An emergency stop button must stand out from a mesh panel at the front corner of a forestry machine, where a gloved hand can find it.

- The panel is 1.5 mm steel sheet with a 40 mm round hole at the button's place. It is solid for 28 mm round the hole's middle, and mesh beyond.
- M8 screws hold the panel to steel tabs on the frame, 30 mm wide and 8 mm thick. The nearest two are 59 mm below and 219 mm above the hole's middle, both 10 mm to the same side of it.
- The button's mounting face must be at least 40 mm ahead of the panel.
- The button needs a 22.3 mm hole in a wall up to 6 mm thick. Its body is 22 mm in diameter, reaches 47 mm back from the mounting face, and must be shielded from brush.
- Its nut, 27 mm across flats, is tightened from behind, through the panel's hole.
- Wires leave to the rear.
- People hit the button hard, and branches strike it from the side: take 500 N at 84 mm ahead of the panel.

Two per machine, 24 a year, in rain and mud.

A round cup, open toward the panel, does both jobs: its floor holds the button and its wall shields the body. I make it 39 mm deep and stand it on a 6 mm plate. That puts the button's mounting face 45 mm ahead of the panel, so only the last 2 mm of the body and the wires reach the panel.

The bore is 44 mm. The nut measures 31 mm over its corners, which leaves 6 mm all round, and 4 mm in the panel's hole, for a thin socket. With a 3 mm wall the outside is 50 mm, so the rim lies on the plate, 2 to 5 mm outside its own 40 mm hole, and is welded there.

A side blow of 500 N makes 42 N m at the panel and 39 N m at the rim, under 10 MPa in the cup's wall. On the floor its lever is 39 mm: 19.5 N m and just under 100 MPa, which mild steel bears.

The thin panel alone would give first, and too soon. Even if 100 mm of solid sheet bent on each side of the cup, 21 N m on 37.5 mm³ would be 560 MPa, and such soft sheet yields at 280 at most. Welded to the panel, the cup would stand 250 N at best, half the need. So it is welded to a steel plate of its own, 300 x 70 x 6 mm with the same 40 mm hole, which lies on the panel's front and is held by the two nearest screws. I ask the panel's designer for M8 x 16 there: they pass 7.5 mm of plate and sheet, and fill the tab's 8 mm. The machine's two front corners mirror each other, so the plate has screw holes on both sides, and one part serves both. A blow from above or below bends the plate with 42 x 219 / 278 = 33 N m at most. Beside the hole only 30 mm of its width is left, 180 mm³: that makes 184 MPa, and mild steel yields at 235. A blow from left or right twists the plate about the line of its two screws. The lower tab takes 33 N m of that over half its width, 15 mm, which pulls its screw with 2.2 kN; an M8 screw of grade 8.8 is drawn up with some 16 kN.

The cup is turned from mild steel, with the 22.3 mm hole bored in the 3 mm floor. At 24 a year that needs no drawing tool. The plate is laser-cut from mild steel. Both are painted after welding.

The edge of the 40 mm hole stands 2 mm above the bottom of the bore, so a closed wall would hold water. A 6 mm drain hole goes through the wall at its lowest point, 10 mm from the rim. It is drilled before welding, while the plate isn't in the drill's way. Even trebled at the hole's edge, the wall's stress stays under 30 MPa.

The part in build123d (millimetres):

```python
"""Stop cup on its plate, which lies on the panel at z = 0; y is up."""

from build123d import *

def stepped(z, *steps, inside=False, edge=1):
    """(radius, z) along steps of (diameter, length); every corner that stands out has a lead-in chamfer."""
    way, points = -1 if inside else 1, []
    for k, (d, length) in enumerate(steps):
        rise = [way * (d - steps[j][0]) / 2 if 0 <= j < len(steps) else 2 * edge for j in (k - 1, k + 1)]
        a, b = (min(edge, max(r, 0) / 2) for r in rise)
        points += [(d / 2 - way * a, z), (d / 2, z + a)] if a else [(d / 2, z)]
        z += length
        points += [(d / 2, z - b), (d / 2 - way * b, z)] if b else [(d / 2, z)]
    return points


PANEL_HOLE = 22.3  # for 22 mm controls
STOP_PLATE, STOP_PLATE_T, STOP_PLATE_UP = (70, 300, 10), 6, 80  # width, height, radius; thickness; its middle above the cup's
STOP_PLATE_HOLE = 40  # as in the panel
STOP_PLATE_SCREWS = [(x, y) for x in (-10, 10) for y in (-59, 219)]  # M8; each front corner uses the pair on one side
STOP_CUP = (50, 39)
STOP_CUP_WALL = 3
STOP_DRAIN = (6, 10)  # diameter, from the rim
STOP_CUP_OUTSIDE = stepped(STOP_PLATE_T, STOP_CUP)
STOP_CUP_BORE = stepped(STOP_PLATE_T, (STOP_CUP[0] - 2 * STOP_CUP_WALL, STOP_CUP[1] - STOP_CUP_WALL), (PANEL_HOLE, STOP_CUP_WALL), inside=True, edge=0.5)


def outline(corners, r=0):
    """A face with straight sides; a corner is rounded by r, or by a third number of its own."""
    with BuildSketch() as face:
        Polygon(*[c[:2] for c in corners], align=None)
        for corner in corners:
            if radius := corner[2] if len(corner) > 2 else r:
                fillet(face.vertices().sort_by_distance((*corner[:2], 0))[0], radius)
    return face.sketch


def half_section(outside, bore=None):
    """The face that is revolved about z."""
    return Plane.XZ * outline([*outside, *reversed(bore or [(0, outside[0][1]), (0, outside[-1][1])])])


with BuildPart() as cup:
    revolve(half_section(STOP_CUP_OUTSIDE, STOP_CUP_BORE), Axis.Z)
    with BuildSketch():
        with Locations((0, STOP_PLATE_UP)):
            RectangleRounded(*STOP_PLATE)
        Circle(STOP_PLATE_HOLE / 2, mode=Mode.SUBTRACT)
        with Locations(*STOP_PLATE_SCREWS):
            Circle(9 / 2, mode=Mode.SUBTRACT)
    extrude(amount=STOP_PLATE_T)
    with BuildSketch(Plane.XZ):  # the drain, straight down
        with Locations((0, STOP_PLATE_T + STOP_DRAIN[1])):
            Circle(STOP_DRAIN[0] / 2)
    extrude(amount=STOP_CUP[0], mode=Mode.SUBTRACT)

result = cup.part
```
